Design the bottom roller that carries a small crawler on its rubber track. There are four in each machine, so 1,200 a year. It turns on a fixed axle between two walls 148 mm apart; measure from the middle between them. The axle is 25 mm thick out to 48 mm each side, then 20 mm. There sit ball bearings of 20 x 47 x 14 mm, with lip seals of 47 mm outside and 7 mm width beyond them. The axle's centre is 42 mm above the track's inner face. Two rows of guide lugs on the track, 20 mm tall, pass under the roller between 15 and 29 mm from the middle. When the machine is about to tip sideways, one roller carries 5.7 kN. It turns at about 150 rpm in mud and grit.

The axle's height fixes the diameter at 84 mm. I make the roller 140 mm long, which leaves 4 mm to each wall.

The guide lugs need a way through, so the middle is turned down to a waist 40 mm across and 62 mm wide. That clears the lugs by 2 mm at their sides and 2 mm at their tips. Over the 28 mm bore the waist is only 6 mm thick. This is acceptable because the bearings, 55 mm from the middle, stand almost under the treads, whose middles are at 50.5 mm, so the waist sees little bending.

Each end is bored for a press fit on the bearing, set 8 mm deep so that the seal goes in front of it in the same bore. Everything is round about one axis, so it is turned from C45 bar, which also stands up to grit better than mild steel.

The part in CadQuery (millimetres):

```python
"""Roller."""

import cadquery as cq

BEAM_GAP = 148
WHEEL_SIDE = 4
ROLLER_D = 84
ROLLER_L = BEAM_GAP - 2 * WHEEL_SIDE
ROLLER_WAIST = (40, 62)
BEARING = (20, 47, 14)  # 6204
BORE = 28
BEARING_DEPTH = 8
SEAT_FIT = 0.012


def turned(*profile):
    """Revolves (radius, z) corners about z."""
    return cq.Workplane("XZ").polyline(profile).close().revolve(360, (0, 0, 0), (0, 1, 0))


def hub_shoulder(length, bearing):
    """From the wheel's middle to the inner face of each bearing."""
    return length / 2 - BEARING_DEPTH - bearing[2]


def bearing_bore(length, bearing, bore):
    """The room in a wheel for two ball bearings and their lip seals."""
    r, shoulder, half = (bearing[1] - SEAT_FIT) / 2, hub_shoulder(length, bearing), length / 2
    upper = [(bore / 2, shoulder - 1), (r - 3, shoulder - 1), (r - 3, shoulder), (r, shoulder), (r, half - 1), (r + 1, half), (0, half)]
    return turned(*[(x, -z) for x, z in upper[::-1]], *upper)


r, half, waist, gap = ROLLER_D / 2, ROLLER_L / 2, ROLLER_WAIST[0] / 2, ROLLER_WAIST[1] / 2
result = (
    turned((0, -half), (r, -half), (r, -gap), (waist, -gap), (waist, gap), (r, gap), (r, half), (0, half))
    .faces("<Z or >Z")
    .edges()
    .chamfer(2)
    .cut(bearing_bore(ROLLER_L, BEARING, BORE))
)
```
